- A pivot bush for the small plastic links of a robot gripper and wrist; 600 a year.
- Runs in a reamed 4.0 mm plastic bore and must turn freely without visible slop.
- A 2.5 mm screw passes through it and is tightened hard against it; the joint must still turn.
- In the thickest joints an 8 mm plate turns between two links whose inner faces are 9.4 mm apart. One bush enters from each side and the two meet in the middle.
- Elsewhere a single bush carries a plate 3.4 or 4 mm thick. A servo at the other end of its joint sets the height of the 3.4 mm one, so that plate must float 0.4 mm each way along its bush.
- Plates and links must not rub on each other. The narrowest link is 5.6 mm wide.
- Load at stall: 13 N across each bush of a pair, up to 35 N across a single one. Dry indoor air, no regular oiling.

The screw's clamping force has to go through metal, or tightening it would lock the joint. That calls for a hard spacer slightly longer than the plate is thick. Half of 9.4 mm is 4.7 mm: a 4.2 mm journal and a 0.5 mm collar. Two journals leave the 8 mm plate 0.4 mm of end play, and a single one leaves a 4 mm plate 0.2 mm. The 3.4 mm plate gets 0.8 mm, which is the 0.4 mm each way that it needs.

The journal is 3.96 mm, for 0.04 mm of play in the bore. The 2.55 mm hole just passes the screw, so the wall is 0.7 mm. That would be too weak in plastic under a tight screw, but is easy in steel. At 35 N the plastic round it sees about 35 / (3.96 × 3.4) = 2.6 MPa.

The collar is 5.5 mm across, so it stays within the narrowest link while keeping the faces apart. A 0.2 mm chamfer leads the journal in. At 600 a year I turn it complete from free-cutting bar in one set-up, then tumble off the burrs and blacken it against rust.

CAD program (build123d, mm):

```python
"""Pivot sleeve. A pivot's journal and thrust collar. Its screw is tightened against it, and what turns on it keeps its end play; two meet in the palm and in each finger."""

from build123d import *

PIVOT_D = 4
PIVOT_PLAY = 0.04
SLEEVE_BORE, SLEEVE_L, COLLAR_D, COLLAR_T, SLEEVE_TIP = 2.55, 4.2, 5.5, 0.5, 0.2

bore, journal, top = SLEEVE_BORE / 2, (PIVOT_D - PIVOT_PLAY) / 2, COLLAR_T + SLEEVE_L
with BuildPart() as sleeve:
    with BuildSketch(Plane.XZ) as section:
        Polygon((bore, 0), (COLLAR_D / 2, 0), (COLLAR_D / 2, COLLAR_T), (journal, COLLAR_T), (journal, top), (bore, top), align=None)
        chamfer(section.vertices().sort_by_distance((journal, top, 0))[0], SLEEVE_TIP)
    revolve(axis=Axis.Z)

result = sleeve.part
```
